- Two of these locate a robot's servo module on the link behind it, spread the screws' clamping force, and shield the servo's sides in the open joint.
- Measure from the front face of the module's lug, along the screw.
- The lug is 7.5 mm thick with a 6 mm hole. Behind it the link's plate has a 6 mm seat, 1.5 mm deep, then an M3 thread that needs 4.5 mm of engagement.
- Screw: M3 × 16 socket head, 5.5 mm across.
- The servo's flat side runs 6.6 mm from the screw's axis, and its nose ends 32.5 mm ahead of the lug.
- A cap 1 mm thick and 13 mm across, with a skirt of 11.6 mm by 2 mm, is glued into the free end.
- The joint's torque pulls on one screw or the other with about 87 N.
- 320 a year, dry use.

Locating, clamping and shielding share one axis, so one turned piece of 6061-T6 does all three. Its spigot is 5.96 mm across and 8.7 mm long: through the 7.5 mm lug and 1.2 mm into the plate's seat. It takes side loads off the screw and stops short of the seat's floor, so the shoulder does the clamping.

The outside is 13 mm, which clears the servo's side by 0.1 mm and spreads the clamping over the lug. The post stands 31 mm tall; with its cap it ends 0.5 mm behind the servo's nose.

An 11.8 mm bore makes it a light tube with a 0.6 mm wall and takes the cap's skirt with 0.2 mm play. The screw's head sits on a 2.5 mm floor at the bottom. From there the M3 × 16 reaches 6 mm into the plate, of which 4.5 mm is thread.

CAD program (CadQuery, mm):

```python
"""Lug post."""

import cadquery as cq

LEAD_IN = 0.3
SERVO_TAIL = 30
LUG_H = 7.5
POST_D = 13
POST_END = 9.5
POST_BORE, POST_FLOOR = 11.8, 2.5
DOWEL_D, DOWEL_PLAY, DOWEL_IN = 6, 0.04, 1.2  # the post's spigot passes the lug and enters the plate
POST_CAP_T = 1
POST_TOP = POST_END - POST_CAP_T + SERVO_TAIL - LUG_H
CLEAR = {2: 2.2, 3: 3.4}


def turned(profile):
    """A half section of (radius, z) points, revolved about z."""
    return cq.Workplane("XZ").polyline(profile).close().revolve(360, (0, 0, 0), (0, 1, 0))


def post_profile():
    """(radius, z) of the post's outside; its shoulder lies on z = 0."""
    r, pin, low = POST_D / 2, (DOWEL_D - DOWEL_PLAY) / 2, -LUG_H - DOWEL_IN
    return [(pin - LEAD_IN, low), (pin, low + LEAD_IN), (pin, 0), (r - LEAD_IN, 0), (r, LEAD_IN), (r, POST_TOP)]


outside = post_profile()
post = (
    turned([(0, outside[0][1]), *outside, (0, POST_TOP)])
    .faces(">Z")
    .workplane(origin=(0, 0, POST_TOP))
    .cboreHole(CLEAR[3], POST_BORE, POST_TOP - POST_FLOOR)
)

result = post
```
